This piece carries a heated sealing blade 5 mm down to carrier tape and back; 80 a year. Raised, and measured up from the rail's top and out from the pockets' line, it holds the blade's insulator against a face 48 mm up by M4 threads 18 mm out, at the middle and 25 mm to each side, with ±1.25 mm of setting across the tape, the insulator then reaching 27.25 mm out. Two ball bushes, 15 mm across and 45 mm long, run on columns 38 mm apart, 40.5 mm out, and end 65 mm up; an M4 threaded rod 44 mm out pulls the piece down and sets its height, and a 9 mm spring round it pushes up at 39 mm. The tape returns 70 N 4 mm out, heater leads are clipped at one end or the other, 25 mm out and 52 mm up, and a hood opening leaves 66 mm along the tape.

Shelf and guide block are milled from one piece of 6061-T6, so the blade's seat stays square to the columns and little mass moves. The shelf is 8 mm thick. The tape's 70 N acts 23.5 mm from the guide block and gives 70 x 23.5 / (62 x 8²/6) = 2.5 MPa.

Three slots of 4.5 x 7 mm in the shelf give the ±1.25 mm setting. The guide block begins 27.5 mm out, 0.25 mm beyond the insulator's outermost position.

The block is 26 mm tall, from the spring's seat to the bushes' upper ends. The bushes are bonded into 15.03 mm bores, because a press fit would squeeze them and take their running play.

The rod's hole is threaded only in its top 8 mm and clear below, so the rod screws in quickly and still sets the height. Both ends have an M3 thread for the lead clip, so one piece serves either side of the track.

The model, in CadQuery:

```python
"""Sealer slider; z = 0 is the shelf's underside, 48 mm above the rail's top when raised."""

import cadquery as cq

CLEAR = {3: 3.4, 4: 4.5, 5: 5.5, 6: 6.6, 8: 9, 10: 11}
SEAL_W = 62
COLUMNS = [(-19, 40.5), (19, 40.5)]
CYLINDER_Y = 44
SEAL_INNER = 2.5
SEAL_STEP = 27
SLIDER_BACK = 51
LINK_TAP = 8
SLIDER_Z, SLIDER_T, SHELF_Z, SHELF_T, SHELF_SCREWS = 39, 26, 48, 8, [(-25, 18), (0, 18), (25, 18)]
SEAM_SETTING = 2.5
BUSH_D = 15
BUSH_SEAT = BUSH_D + 0.03  # the ball bushes are bonded in: a press would take their play

LEAD_ENDS = (-1, 1)  # of the back and the front sealer, which is turned round: all leads leave downstream, away from the cover tape


def make_sealer_slider():
    bottom = SLIDER_Z - SHELF_Z
    top = bottom + SLIDER_T
    step = SEAL_STEP + 0.5

    # the block with its shelf, seen from the side
    slider = (
        cq.Workplane("YZ", origin=(-SEAL_W / 2, 0, 0))
        .polyline([
            (SEAL_INNER, 0),
            (step, 0),
            (step, bottom),
            (SLIDER_BACK, bottom),
            (SLIDER_BACK, top),
            (step, top),
            (step, SHELF_T),
            (SEAL_INNER, SHELF_T),
        ])
        .close()
        .extrude(SEAL_W)
    )

    # bush seats, and the link's thread with its clearance from below
    slider = (
        slider.copyWorkplane(cq.Workplane("XY", origin=(0, 0, bottom)))
        .pushPoints(COLUMNS)
        .circle(BUSH_SEAT / 2)
        .cutBlind(SLIDER_T)
        .copyWorkplane(cq.Workplane("XY", origin=(0, CYLINDER_Y, bottom)))
        .circle(4 / 2)
        .cutBlind(SLIDER_T)
        .copyWorkplane(cq.Workplane("XY", origin=(0, CYLINDER_Y, bottom)))
        .circle(CLEAR[4] / 2)
        .cutBlind(SLIDER_T - LINK_TAP)
    )

    # lead clip threads
    for out in LEAD_ENDS:
        slider = (
            slider.copyWorkplane(cq.Workplane("YZ", origin=(out * SEAL_W / 2, 25, SHELF_T / 2)))
            .circle(3 / 2)
            .cutBlind(-out * 6.5)
        )

    return (
        slider.copyWorkplane(cq.Workplane("XY"))
        .pushPoints(SHELF_SCREWS)
        .slot2D(CLEAR[4] + SEAM_SETTING, CLEAR[4], 90)  # the seam is set across the tape here
        .cutBlind(SHELF_T)
    )


result = make_sealer_slider()
```
